A hardened 2 mm gear pin, 0.005 mm oversize, is held at both ends in glass-filled plastic housings that warm to 75 °C. Each end needs a part that spreads the pin's side load, up to 310 N at stall, into the plastic, and that gives the steel gears on the pin a greased face to run against. The pin reaches 2 mm past that face at one end and 2.4 at the other; each housing offers a boss 6.6 mm across and 3 mm deep, and the face must stand 0.4 mm proud of it. With two in each servo, 400,000 are needed a year.

Directly in the plastic, the pin would press with 310 / (2 × 2) = 78 MPa, and warm plastic would creep. A 4 mm body, 1.9 mm long, has about 7 mm² of projected area and brings this down to 44 MPa.

The flange is 5 mm across and 0.4 thick. It forms the running face, and brass against greased steel runs well. It stays inside the 6.6 mm boss.

A groove 0.9 mm wide and 3.4 across lies in the middle of the body. The bush is moulded into its housing, and the plastic fills the groove and keys it against being pulled out when the housings are taken apart.

The bore is 2 mm, so the slightly oversize pin sits tight, and a 0.1 mm lead-in at the flange guides it. All of this is round, so it is turned complete from free-cutting brass bar.

CAD program (FreeCAD, mm):

```python
"""Pin bush."""

import FreeCAD as App
import Part
from FreeCAD import Vector

CENTRE_PIN_D = 2
END_PLAY = 0.1
BREAK = 0.1  # lead-in of the small bores
BUSH_D, BUSH_L, BUSH_FLANGE_D, BUSH_FLANGE_T = 4, 1.9, 5, 0.4  # moulded-in bushes
BUSH_GROOVE_D, BUSH_GROOVE_W = 3.4, 0.9


def bush_room():
    """What a bush and the pin that holds it take up in the mould. The flange lies on z = 0, the body below it."""
    land = (BUSH_L - BUSH_GROOVE_W) / 2
    room = Part.makeCylinder(BUSH_GROOVE_D / 2, BUSH_L, Vector(0, 0, -BUSH_L))
    return room.multiFuse([
        Part.makeCylinder(BUSH_D / 2, land, Vector(0, 0, -land)),
        Part.makeCylinder(BUSH_D / 2, land, Vector(0, 0, -BUSH_L)),
        Part.makeCylinder(BUSH_FLANGE_D / 2, BUSH_FLANGE_T),
        Part.makeCylinder(CENTRE_PIN_D / 2, BUSH_L + END_PLAY, Vector(0, 0, -BUSH_L - END_PLAY)),
    ]).removeSplitter()


bore = Part.makeCylinder(CENTRE_PIN_D / 2, BUSH_L + BUSH_FLANGE_T + 2, Vector(0, 0, -BUSH_L - 1))
lead_in = Part.makeCone(CENTRE_PIN_D / 2, CENTRE_PIN_D / 2 + BREAK, BREAK, Vector(0, 0, BUSH_FLANGE_T - BREAK))
bush = bush_room().cut(bore).cut(lead_in).removeSplitter()

result = bush
Part.show(result)
```
